We need the left side rail of a one-unit rack console, 2,000 a year. It bolts to the front post, is held at the rear by a bracket on the rear post, and carries one drawer slide. Datum: the rail's inner face, the front face of its ear, and mid height.

- Rack: three M6 screws, 15.55 mm outboard, at 0 and ±15.875 mm height. The ear ends 24.3 mm outboard; one unit is 44.45 mm high.
- Slide, inside: 35 mm high, 12.7 mm thick, from 27 to 627 mm back, tapped M4 at 100, 290 and 460 mm.
- Strike plate, inside: M3 at 12 and 20 mm.
- Guide bar, outside: fixed with M4 at 290, 460 and 635 mm. The rear bracket slides on it and holds it up and down; the bracket's ear sits 660 to 965 mm back.
- Switch case, inside: M4 at 635 and 669 mm; the last also bonds it to earth.

The M3 and M4 holes are all at mid height. With the drawer out, its load puts a 30 N m moment about the front post on the rail. Dry indoor air.

Thirty newton metres on an upright strip is an easy load if the strip is tall, so the rail is a 2 mm S235 web about 40 mm high with the ear bent outward from it. The web is weakest at the relief behind the ear, 36.3 mm high. Even the whole moment there would give only 30,000 / (2 x 36.3² / 6) = 68 N/mm².

The ear alone can't hold that moment. Its outer screws, 31.75 mm apart, would each take 945 N, 11.55 mm from the bend: 945 x 11.55 / (20 x 2² / 6) = 819 N/mm², and S235 yields at 235. The rear bracket has to hold the rail's rear end, with 30,000 / 660 = 45 N at most, so it must be on before the drawer is drawn out.

Sideways, a bare web is limp. From 24 mm back, a foot is bent 12 mm inward under the slide, with 1.3 mm between them. It runs to the rail's end at 677 mm.

Laser cutting and a press brake suit 2,000 a year without tooling. The ear is 43.6 mm high, which leaves room to the next unit. Its slots are 9.5 x 6.8 mm, long sideways, to take up the posts' spread. M4 holes are 4.5 mm and M3 holes 3.4 mm. The rail is powder-coated black; a toothed washer at the last hole makes the earth contact.

The part in CadQuery (millimetres):

```python
"""Left rail."""

import cadquery as cq

RACK_W, RACK_H, RACK_HOLES, RACK_PITCH, RACK_SLOT = 482.6, 43.6, 465.1, 15.875, (9.5, 6.8)
MID = RACK_H / 2
BOTTOM = 1
M3_CLEAR = 3.4
M4_CLEAR = 4.5
RAIL_X, RAIL_T, RAIL_H, RAIL_L = 217, 2, 40, 677
FOOT_W, FOOT_Y = 12, 24  # the flange under the slide stiffens the rail sideways
SLIDE_SCREW_Y, GUIDE_SCREW_Y, CASE_SCREW_Y, BOND_SCREW_Y = 100, (290, 460), 635, 669
STRIKE_SCREW_Y = (12, 20)


def holes(ys, d, reach=4):
    """Cutters for holes across the web."""
    return cq.Workplane("YZ").pushPoints([(y, 0) for y in ys]).circle(d / 2).extrude(reach, both=True)


def ear(t, root):
    tip = RACK_W / 2 - RAIL_X
    plate = (
        cq.Workplane("XZ")
        .center((root + tip) / 2, 0)
        .rect(tip - root, RACK_H)
        .extrude(-t)
        .edges("|Y")
        .fillet(2)
    )
    slots = (
        cq.Workplane("XZ")
        .pushPoints([(RACK_HOLES / 2 - RAIL_X, k * RACK_PITCH) for k in (-1, 0, 1)])
        .slot2D(*RACK_SLOT)
        .extrude(-t)
    )
    return plate.cut(slots)


low, high, relief = BOTTOM - MID, RAIL_H / 2, FOOT_Y - RAIL_T

front = (
    cq.Workplane("XY", origin=(0, 0, -RAIL_H / 2))
    .polyline([(0, relief), (0, 0), (8, 0), (8, RAIL_T), (RAIL_T, RAIL_T), (RAIL_T, relief)])
    .close()
    .extrude(RAIL_H)
    .edges(cq.selectors.NearestToPointSelector((0, 0, 0)))
    .fillet(2 * RAIL_T)
    .edges(cq.selectors.NearestToPointSelector((RAIL_T, RAIL_T, 0)))
    .fillet(RAIL_T)
)

web_low = low + 2 * RAIL_T + 0.5
web = cq.Workplane("XY", origin=(0, relief, web_low)).box(
    RAIL_T, FOOT_Y - relief, high - web_low, centered=False
)

middle = (FOOT_Y + RAIL_L) / 2
slide = (
    cq.Workplane("XZ", origin=(0, FOOT_Y, 0))
    .polyline([
        (-FOOT_W, low),
        (RAIL_T, low),
        (RAIL_T, high),
        (0, high),
        (0, low + RAIL_T),
        (-FOOT_W, low + RAIL_T),
    ])
    .close()
    .extrude(-(RAIL_L - FOOT_Y))
    .edges(cq.selectors.NearestToPointSelector((RAIL_T, middle, low)))
    .fillet(2 * RAIL_T)
    .edges(cq.selectors.NearestToPointSelector((0, middle, low + RAIL_T)))
    .fillet(RAIL_T)
)

rail = (
    front.union(ear(RAIL_T, 5.5))
    .union(web)
    .union(slide)
    .cut(holes((SLIDE_SCREW_Y, *GUIDE_SCREW_Y, CASE_SCREW_Y, BOND_SCREW_Y), M4_CLEAR))
    .cut(holes(STRIKE_SCREW_Y, M3_CLEAR))
    .mirror("YZ")
)

result = rail
```
